Sheets of this kind, stacked 90 mm long, form the stator core of an eight-pole servo motor that runs at 4,050 rpm and gives 20 N m at peak; 900,000 are needed a year. Measured from the axis, the rotor is 42 mm across, the housing is shrunk on with an 80 mm bore and has two grooves 4.2 mm wide reaching 40.85 mm out at 210° and 330°, and end insulators locate by three 1.8 mm pegs on a 74.8 mm circle at 15°, 135° and 255°. Twelve coils, 7.3 mm wide inside, lie from 23.45 to 35.3 mm out over slot linings 0.5 mm thick, and are wound in place by a needle 2 mm wide that enters from the bore.

The field alternates at 4 × 4,050 / 60 = 270 Hz, so the core is built of thin sheets: M400-50A, 0.5 mm, stamped in a progressive die from strip with bonding varnish.

The 43 mm bore leaves 0.5 mm to the rotor. Teeth 6.2 mm wide, with a lining on each side, fill the coils' 7.3 mm with 0.1 mm to spare. The slot mouth is 3.2 mm: the needle, two linings and 0.2 mm of play. The slot floor lies at 35.9 mm, just beyond coil and lining.

The ring behind the slots is 2.9 mm at its narrowest, close to half a tooth, since each tooth's flux splits two ways.

The outside is 80.1 mm for a 0.1 mm shrink fit. Two tabs 3.8 mm wide enter the housing's grooves, clock the stack and carry torque if the fit slackens. The peg holes are 2 mm and sit behind teeth, where the ring is widest.

The part in build123d (millimetres):

```python
"""Stator sheet."""

import math
from build123d import *

RIB_ANGLES = (30, 150, 210, 330)
SHEET_T = 0.5
PUNCH_R = 0.25
HOUSING_BORE = 80
SHRINK_FIT = 0.1
STATOR_D, STATOR_BORE = HOUSING_BORE + SHRINK_FIT, 43
SLOTS = 12
SLOT_PITCH = 360 / SLOTS
TOOTH_W, TOOTH_TIP, TOOTH_ROOT, SLOT_MOUTH, SLOT_R = 6.2, 22.4, 35.9, 3.2, 0.5
TAB_ANGLES = RIB_ANGLES[2:]
TAB = (3.8, 40.7, PUNCH_R)
PEG_CIRCLE = 74.8
PEGS = 3
PEG_HOLE = 2


def tan(degrees):
    return math.tan(math.radians(degrees))


def polar(radius, degrees):
    return radius * math.cos(math.radians(degrees)), radius * math.sin(math.radians(degrees))


def on_circle(diameter, angles):
    return [polar(diameter / 2, angle) for angle in angles]


TOOTH_ANGLES = [SLOT_PITCH * (i + 0.5) for i in range(SLOTS)]
PEG_ANGLES = TOOTH_ANGLES[::SLOTS // PEGS]


def radial_bar(size, angle):
    """A tab at this angle, from well inside the round that it stands on."""
    width, reach, radius = size
    with BuildSketch() as bar:
        with Locations(Location(polar(reach, angle), angle)):
            RectangleRounded(width, width, radius, align=(Align.MAX, Align.CENTER))
    return bar.sketch


def from_tooth(along, across):
    """A point of the slot on +X, given along and across the tooth on its -Y side."""
    (ax, ay), (cx, cy) = polar(along, -SLOT_PITCH / 2), polar(across, 90 - SLOT_PITCH / 2)
    return ax + cx, ay + cy


def slot_half_width(along, gap):
    """From a tooth's middle to a line that keeps gap / 2 from the middle of the slot."""
    return along * tan(SLOT_PITCH / 2) - gap / 2 / math.cos(math.radians(SLOT_PITCH / 2))


def slot_corners(start, inset=0.0):
    """One side of a slot, from its mouth at x = start to the middle of its floor."""
    tip, flank, floor, mouth = TOOTH_TIP + inset, TOOTH_W / 2 + inset, TOOTH_ROOT - inset, SLOT_MOUTH - 2 * inset
    return [(start, -mouth / 2), from_tooth(tip, slot_half_width(tip, mouth)), from_tooth(tip, flank), from_tooth(floor, flank),
            from_tooth(floor, slot_half_width(floor, 0))]


def mirrored(corners):
    return corners + [(x, -y) for x, y in corners[-2::-1]]


def stator_slot():
    with BuildSketch() as slot:
        Polygon(*mirrored(slot_corners(STATOR_BORE / 2 - 2)), align=None)
        fillet([v for v in slot.vertices() if v.X > TOOTH_ROOT - 1], SLOT_R)
        fillet([v for v in slot.vertices() if STATOR_BORE / 2 < v.X < TOOTH_TIP + 2], PUNCH_R)
    return slot.sketch


def stator_outline():
    with BuildSketch() as outline:
        Circle(STATOR_D / 2)
        add([radial_bar(TAB, angle) for angle in TAB_ANGLES])
        fillet([v for v in outline.vertices() if v.Y < -1 and math.hypot(v.X, v.Y) < STATOR_D / 2 + 0.01], PUNCH_R)
    return outline.sketch


with BuildPart() as sheet:
    with BuildSketch():
        add(stator_outline())
        Circle(STATOR_BORE / 2, mode=Mode.SUBTRACT)
        with PolarLocations(0, SLOTS):
            add(stator_slot(), mode=Mode.SUBTRACT)
        with Locations(*on_circle(PEG_CIRCLE, PEG_ANGLES)):
            Circle(PEG_HOLE / 2, mode=Mode.SUBTRACT)
    extrude(amount=SHEET_T)

result = sheet.part
```
